Top end of a vertical ball-screw axis, 200 a year. Origin: screw axis, plate's underside; y rearward.

- Bed end below: M4 threads at (±46, 35.5 and 46), 3.02 mm dowel holes at (±20, 48).
- Screw: two 608 bearings (22 x 7 mm), clamped from below by a cap with holes at (±12, ±12). Up to 320 N axially.
- Motor: NEMA 23, 57 mm square, below, shaft upward at (0, 84) and 30 mm long. Bolts 47.14 mm square, pilot 38.1 mm. The belt to the screw runs 7.5 to 22.5 mm above the plate and needs tensioning.
- Also below: cable bracket, M4 at (40, 84 and 106); two plugs, M3 at x = -45.5 and -36.5, y = 80 and 112.
- Front cover: 1.21 mm sheet, 100 mm wide outside, inner front face at y = -26.8, rear edges at 19.5; M3 at y = -16 and 10, z = 9.5.
- Belt hood: sides on x = ±50; M3 at y = 60 and 104, z = 14.

Screw and motor must keep their distance under belt tension, so one plate of 6061 holds both. It is milled from 19.05 mm stock. That thickness takes the two bearings in a pocket 13.8 mm deep, with 5.25 mm left above as their shoulder. The bearings stand 0.2 mm proud, so the cap clamps the rings and not the plate.

Under the full thickness, the motor's 30 mm shaft would end 11 mm above the plate, only 3.5 mm into the belt's width. A recess from below therefore leaves 7 mm at the motor, and the shaft stands 23 mm proud. Slots with 3 mm of play tension the belt.

The recess is 60 mm wide. Beside it the plate keeps its full thickness for the threads of bracket, plugs and hood. At the front it narrows to 97.6 mm, so the cover's sides lie flush with the rest. Two 3 mm dowels set it on the bed.

The model, in CadQuery:

```python
"""Z top plate."""

import cadquery as cq

UP, DOWN, RIGHT, LEFT = (0, 0, 1), (0, 0, -1), (1, 0, 0), (-1, 0, 0)
SIDES = (-1, 1)
THIN = 1.21
PLATE_19 = 19.05
PITCH = {3: 0.5, 4: 0.7, 5: 0.8, 6: 1, 8: 1.25}
CLEAR = {3: 3.4, 4: 4.5, 5: 5.5, 6: 6.6, 8: 9}
LEAD_IN = 0.3
MILL_R = 3.5  # inside corners, a little over a 1/4 inch cutter
SMALL_DOWEL_D = 3
DOWEL_SUNK = 6.5
DOWEL_FIT = 0.02
BEAM_WEB_Y = 610
MODULE_HALF = 50
SHELF_T = 6
END_SCREW_X = 46
END_SCREW_Z = (15.5, 5)
SADDLE_TOP = 41
MOTOR_SIZE = 57
MOTOR_PITCH = 47.14
MOTOR_PILOT = 38.1
Z_BACK = BEAM_WEB_Y - SADDLE_TOP
Z_TOP = 685
Z_COVER_Y = 490
Z_COVER_DEPTH = 47.5
Z_PLATE_UNDER = Z_TOP - PLATE_19
SCREW_Y = 518
SCREW_BEARING = (8, 22, 7)
BEARING_PROUD = 0.2
BEARING_CAP_SCREW = 12
Z_BELT_SPAN = 84
Z_MOTOR_SEAT = 7
Z_PLATE_REAR = 118
Z_PLATE_FRONT = Z_COVER_Y + THIN + 0.5 - SCREW_Y
Z_COVER_SCREW_Y, HOOD_SCREW_Y, HOOD_SCREW_Z = (-16, 10), (60, 104), Z_TOP - 5
CHAIN_BRACKET_SCREW = [(40, 84), (40, 106)]
Z_DOWEL_X, Z_PLUGS = 20, {"Z home": (-45.5, 96), "brake": (-36.5, 96)}
LEAD_PLUG_SCREW = 16


def four(u, v):
    return [(a * u, b * v) for a in SIDES for b in SIDES]


def feature(body, profile, points, way):
    """Cuts a turned feature at each point; its z looks along way, out of the face."""
    tool = cq.Workplane("XZ").polyline(profile).close().revolve(360, (0, 0, 0), (0, 1, 0)).val()
    for p in points:
        body = body.cut(cq.Workplane(obj=tool.moved(cq.Plane(origin=p, normal=way).location)))
    return body


def tapped(body, points, way, size, depth):
    """Blind threads, with the tap drill three pitches deeper."""
    core, floor = (size - PITCH[size]) / 2, -depth - 3 * PITCH[size]
    profile = [(0, 0), (size / 2, 0), (size / 2, -depth), (core, -depth), (core, floor), (0, floor - 0.6 * core)]
    return feature(body, profile, points, way)


def reamed(body, points, way, d, depth, blind=False):
    """Close holes with a lead-in; a blind one ends in the drill's point."""
    profile = [(0, 0), (d / 2 + LEAD_IN, 0), (d / 2, -LEAD_IN), (d / 2, -depth), (0, -depth - 0.3 * d * blind)]
    return feature(body, profile, points, way)


def at_z(points, z):
    return [(x, y, z) for x, y in points]


def lead_plug_screws(u, v):
    return [(u, v + s * LEAD_PLUG_SCREW) for s in SIDES]


Z_END_SCREWS = [(s * END_SCREW_X, Z_BACK - SCREW_Y - z) for s in SIDES for z in END_SCREW_Z]
Z_END_DOWELS = [(s * Z_DOWEL_X, Z_BACK - SCREW_Y - SHELF_T / 2) for s in SIDES]
Z_PLUG_SCREWS = [p for at in Z_PLUGS.values() for p in lead_plug_screws(*at)]


def z_plate(rear, thickness):
    """The outline of the Z module's end plates, narrower where the cover lies on them, and the cover's threads."""
    narrow, step = MODULE_HALF - THIN, Z_COVER_Y + Z_COVER_DEPTH + 1 - SCREW_Y
    half = [(narrow, Z_PLATE_FRONT), (narrow, step), (MODULE_HALF, step + 4), (MODULE_HALF, rear)]
    plate = (
        cq.Workplane("XY")
        .polyline([*half, *[(-x, y) for x, y in reversed(half)]])
        .close()
        .extrude(thickness)
        .edges("|Z and <Y")
        .fillet(2)
        .edges("|Z")
        .edges(cq.selectors.BoxSelector((-MODULE_HALF, step - 0.1, -1), (MODULE_HALF, step + 0.1, thickness + 1)))
        .fillet(MILL_R)
        .faces(">Z")
        .workplane(origin=(0, 0, 0))
        .pushPoints(Z_END_SCREWS)
        .hole(CLEAR[4])
    )
    for s, way in zip(SIDES, (LEFT, RIGHT)):
        plate = tapped(plate, [(s * narrow, y, thickness / 2) for y in Z_COVER_SCREW_Y], way, 3, 6)
    return plate


def make_z_top_plate():
    """Holds the ball screw's fixed bearings and the motor. Origin: on the screw's axis, at its underside"""
    seat, pocket = PLATE_19 - Z_MOTOR_SEAT, MOTOR_SIZE / 2 + 1.5
    front = Z_BELT_SPAN - pocket - 2
    piece = z_plate(Z_PLATE_REAR, PLATE_19)

    motor_pocket = (
        cq.Workplane("XY")
        .center(0, (front + Z_PLATE_REAR) / 2)
        .rect(2 * pocket, Z_PLATE_REAR - front)
        .extrude(seat)
        .edges("|Z and <Y")
        .fillet(MILL_R)
    )
    motor_seat = cq.Workplane("XY", origin=(0, Z_BELT_SPAN, seat))
    pilot_slot = motor_seat.slot2D(3 + MOTOR_PILOT + 0.4, MOTOR_PILOT + 0.4, 90).extrude(Z_MOTOR_SEAT)
    screw_slots = (
        motor_seat.rarray(MOTOR_PITCH, MOTOR_PITCH, 2, 2)
        .slot2D(3 + CLEAR[5], CLEAR[5], 90)
        .extrude(Z_MOTOR_SEAT)
    )
    piece = piece.cut(motor_pocket).cut(pilot_slot).cut(screw_slots)

    piece = reamed(piece, [(0, 0, 0)], DOWN, SCREW_BEARING[1], 2 * SCREW_BEARING[2] - BEARING_PROUD)
    piece = piece.cut(cq.Workplane("XY").circle(18 / 2).extrude(PLATE_19))
    piece = reamed(piece, at_z(Z_END_DOWELS, 0), DOWN, SMALL_DOWEL_D - DOWEL_FIT, DOWEL_SUNK + 1.5, blind=True)
    piece = tapped(piece, at_z(four(BEARING_CAP_SCREW, BEARING_CAP_SCREW), 0), DOWN, 3, 8)
    piece = tapped(piece, at_z(Z_PLUG_SCREWS, 0), DOWN, 3, 6)
    piece = tapped(piece, at_z(CHAIN_BRACKET_SCREW, 0), DOWN, 4, 8)
    for s, way in zip(SIDES, (LEFT, RIGHT)):
        piece = tapped(piece, [(s * MODULE_HALF, y, HOOD_SCREW_Z - Z_PLATE_UNDER) for y in HOOD_SCREW_Y], way, 3, 6)
    return piece


result = make_z_top_plate()
```
